- A removable floor panel at the corner of a carrier on which assemblers walk.
- Datum: the carrier's middle, y towards its end, x outward, to the left when looking along y. The panel fills x = 501 to 1,450 and y = 1,931 to 2,700; the neighbouring panels lie 2 mm away.
- It rests at one level on frame tubes: lengthwise at x = 730 to 810 and 1,290 to 1,350, crosswise at y = 1,890 to 1,970 and 2,540 to 2,600, and between the lengthwise tubes also at 2,275 to 2,355.
- M6 threads in the frame at x = 770 and 1,320, y = 1,980 and 2,480.
- Load: 150 kg on any spot, with at most 4 mm of sag.
- Nothing may stand proud of the walking surface. The outer corner must not catch legs.
- Two people lift it out for service, from above.
- 240 a year; indoors, with dropped tools.

The weak place is the inner edge at x = 501, which runs free for 570 mm between the two cross tubes. I take a strip 230 mm wide there. In 12 mm aluminium, 1.5 kN at its middle gives 39 MPa and about 2.5 mm of sag.

Steel of the same stiffness would be a little over 8 mm thick and weigh about 48 kg. This panel weighs 24 kg, which two people can lift.

The outline is laser-cut, with the outer corner rounded to 40 mm. Four countersunk holes keep the M6 heads flush. Two M6 threads 260 mm apart take screw-in handles. They are blind, with 6 mm of thread and a drill point that ends 1.5 mm above the underside, so spills don't run through to what lies below.

The model, in FreeCAD:

```python
"""Left corner panel."""

import FreeCAD as App
import Part
from FreeCAD import Vector

PITCH = {3: 0.5, 4: 0.7, 5: 0.8, 6: 1, 8: 1.25, 10: 1.5, 12: 1.75, 16: 2, 24: 3, 36: 4}
CLEAR = {3: 3.4, 4: 4.5, 5: 5.5, 6: 6.6, 8: 9, 10: 11, 12: 13.5, 16: 17.5}
DECK_X = 1450
DECK_Y = 2700
DECK_T, DECK_R, SEAM = 12, 40, 2
SEAM_X, SEAM_Y = 500, 1930
DECK_SCREWS_Y = (1980, 2480)
HANDLE_PITCH, HANDLE_THREAD = 260, 6  # two blind M6 in each panel take screw-in handles
MAIN_X = 770
EDGE_X = 1320
BOTH = (-1, 1)


def core(d):
    """The tap drill."""
    return {8: 6.8, 12: 10.2}.get(d, round(d - PITCH[d], 2))


def turned(profile):
    """A round body from its (radius, z) outline."""
    points = [Vector(r, 0, z) for r, z in profile]
    face = Part.Face(Part.makePolygon(points + points[:1]))
    return face.revolve(Vector(0, 0, 0), Vector(0, 0, 1), 360)


def blind_thread(d, depth):
    """What a blind tapped hole takes out below z = 0: thread, run-out and drill point."""
    r, floor = core(d) / 2, -depth - 3 * PITCH[d]
    return turned([(0, 0), (0, floor - 0.6 * r), (r, floor), (r, -depth), (d / 2, -depth), (d / 2, 0)])


def sunk_hole(d):
    r, sink = CLEAR[d] / 2, 1.12 * d
    return turned([(0, 0), (0, -DECK_T), (r, -DECK_T), (r, r - sink), (sink, 0)])


def deck_panel(x0, x1, y0, y1, screws, hand):
    """The panel between those lines of the deck, about its middle, with its underside on z = 0; hand rounds the outer corner on that side.
    At -1 the screws are mirrored too: the brief's outward x is then -x here."""
    middle = Vector(x0 + x1, y0 + y1, 0) / 2
    width, length = x1 - x0, y1 - y0
    panel = Part.makeBox(width, length, DECK_T, Vector(-width / 2, -length / 2, 0))
    corner = Vector(hand * width / 2, length / 2, DECK_T / 2)
    panel = panel.makeFillet(DECK_R, [e for e in panel.Edges if e.CenterOfMass.distanceToPoint(corner) < 0.01])
    holes = [sunk_hole(6).translated(Vector((x - middle.x) * hand, y - middle.y, DECK_T)) for x, y in screws]
    holes += [blind_thread(6, HANDLE_THREAD).translated(Vector(0, s * HANDLE_PITCH / 2, DECK_T)) for s in BOTH]
    return panel.cut(holes)


GAP = SEAM / 2
PANEL_SCREWS = [(x, y) for x in (MAIN_X, EDGE_X) for y in DECK_SCREWS_Y]

result = deck_panel(SEAM_X + GAP, DECK_X, SEAM_Y + GAP, DECK_Y, PANEL_SCREWS, -1)
Part.show(result)
```
